Nine M4 brass studs have to be held, insulated, inside an earthed metal terminal box at up to 460 V. Your part does that.

Measure from the centre of the box's flat floor, x to the right and y up. The studs stand three by three, 16 mm apart both ways, round (0, -11). Brass links 9 mm wide join them in different ways for 230 or 460 V. The studs are standard hexagon screws, 12 mm long, with heads 7 mm across flats and 2.8 mm high. A fitter tightens their nuts from the front only.

M4 screws through the floor at (±28, 0) are yours to use. Keep clear of:
- box screws with 8 mm heads at (±25, -33)
- the motor leads' window, x 23.5 to 34.5, y -28 to -6
- a 9 mm earth post at (-28, -17)
- the supply cable, above y = 12

Terminals can run warm. Quantity is 8,000 a year.

The board has to insulate, stay firm under tight nuts and hold the stud heads where no spanner reaches. BMC, a thermoset, does not soften at a warm terminal and let the nuts work loose. I compression mould it from a weighed charge.

It is a block 45 mm square and 16 mm high. Each stud head lies in a hexagon pocket open to the back, 13 mm deep. The pocket narrows with its one-degree draft from 7.5 to about 7.05 mm across flats, so the 7 mm head fits closely at the far end and can't turn. A 3 mm roof takes the clamping. The back of the head ends 13 - 2.8 = 10.2 mm above the earthed floor. In front, 9 mm links at 16 mm pitch leave 7 mm of air between neighbours.

The block's corners have a 6.5 mm radius, centred on the corner studs. This keeps an even wall round the pockets and clears the lower box screws' heads by 0.3 mm; a square corner would run into them. Two ears, 3 mm thick and 9 mm wide, take the fixing screws.

CAD program (CadQuery, mm):

```python
"""Terminal board. It lies below the supply cable's way; deep hexagon pockets keep the stud heads from turning and off the floor."""

import math

import cadquery as cq

BOARD_SCREWS = [(-28, 0), (28, 0)]
BOARD_W, BOARD_Y, BOARD_H, BOARD_T, STUD_PITCH = 45, -11, 16, 3, 16
TERMINALS = [(i * STUD_PITCH, BOARD_Y - j * STUD_PITCH) for j in (-1, 0, 1) for i in (-1, 0, 1)]  # T1-3, T7-9, T4-6
STUD_HOLE = 4.3

outline = cq.Sketch().rect(BOARD_W, BOARD_W).vertices().fillet(BOARD_W / 2 - STUD_PITCH)
board = cq.Workplane("XY", origin=(0, BOARD_Y, 0)).placeSketch(outline).extrude(BOARD_H, taper=1)
ears = cq.Workplane("XY").slot2D(2 * BOARD_SCREWS[1][0] + 9, 9).extrude(BOARD_T, taper=1)
pockets = (
    cq.Workplane("XY")
    .pushPoints(TERMINALS)
    .polygon(6, 2 * 3.75 / math.cos(math.pi / 6))
    .extrude(BOARD_H - BOARD_T, taper=1)
)
holes = cq.Workplane("XY").pushPoints(TERMINALS + BOARD_SCREWS).circle(STUD_HOLE / 2).extrude(BOARD_H + 1, both=True)

result = board.union(ears).cut(pockets).cut(holes)
```
